Front end wall for the stack of stages in a water pump. It joins the inlet tube to the first stage and keeps delivery pressure out. The datum is the plane on which the first wheel's sealing ring lies; distances run forward.

- First stage: mouth 108 mm outside and 106.8 mm inside, 4 mm deep, its face at 4 mm.
- Fixing plate: flat, with an 80 mm hole, its rear face at 10 mm. It presses the stack together with at most 9 kN.
- Inlet tube: 42 mm outside, with a spigot 40 mm across and 1.7 mm long, arriving from the front.
- Sealing ring: 44 mm outside, floating 0.5 mm each way. Its retainer runs only 1.6 mm from the turning wheel.
- Tie sleeves leave a 110 mm circle.
- Pressure on the front is 0.4 MPa at shut-off: 0.4 × π × (54² − 21²) = 3.1 kN.
- Clean water to 60 °C, no rust.
- 20,000 a year.

Two loads meet here: the fixing plate's squeeze at the edge and the water's 3.1 kN on the floor. I make the part a shallow cup, 108 mm across and 10 mm deep, open to the front. The plate then bears on the rim, and its force runs down the straight wall into the first stage without bending the floor.

The floor must stay clear of a wheel with 1.6 mm to spare, so the sheet is 2 mm thick. In 1.2 mm it would bend (2 / 1.2)³ = 4.6 times as far. It is drawn from 304, which does not rust and suits 20,000 a year.

A register of 106.72 mm is turned on the outside and centres the first stage within 0.04 mm. Its shoulder, 4 mm from the rear face, takes the squeeze and the water's push at 12,100 / 202 = 60 MPa.

The middle hole is 40.1 mm for the tube's spigot. The spigot ends 0.3 mm below the rear face, so it cannot touch the floating ring.

The model, in CadQuery:

```python
"""Inlet section. It bears the head of the whole stack."""

import cadquery as cq

CUP_R = 54
LAP = 4
REGISTER_R = 53.36
SECTION_DEPTH = 10
SECTION_T = 2
TUBE_SPIGOT = (40, 1.7)


def cup_shell(depth, thickness, corner, hole):
    """A pressed cup, open downwards, with its centre pierced."""
    return (
        cq.Workplane("XZ")
        .moveTo(hole / 2, 0)
        .lineTo(CUP_R - corner, 0)
        .tangentArcPoint((CUP_R, -corner), relative=False)
        .lineTo(CUP_R, -depth)
        .lineTo(CUP_R - thickness, -depth)
        .lineTo(CUP_R - thickness, -corner)
        .tangentArcPoint((CUP_R - corner, -thickness), relative=False)
        .lineTo(hole / 2, -thickness)
        .close()
        .revolve(360, (0, 0, 0), (0, 1, 0))
    )


register = cq.Workplane("XY").circle(CUP_R + 1).circle(REGISTER_R).extrude(-LAP)

inlet = cup_shell(SECTION_DEPTH, SECTION_T, 2 * SECTION_T, TUBE_SPIGOT[0] + 0.1).cut(register)

result = inlet
```
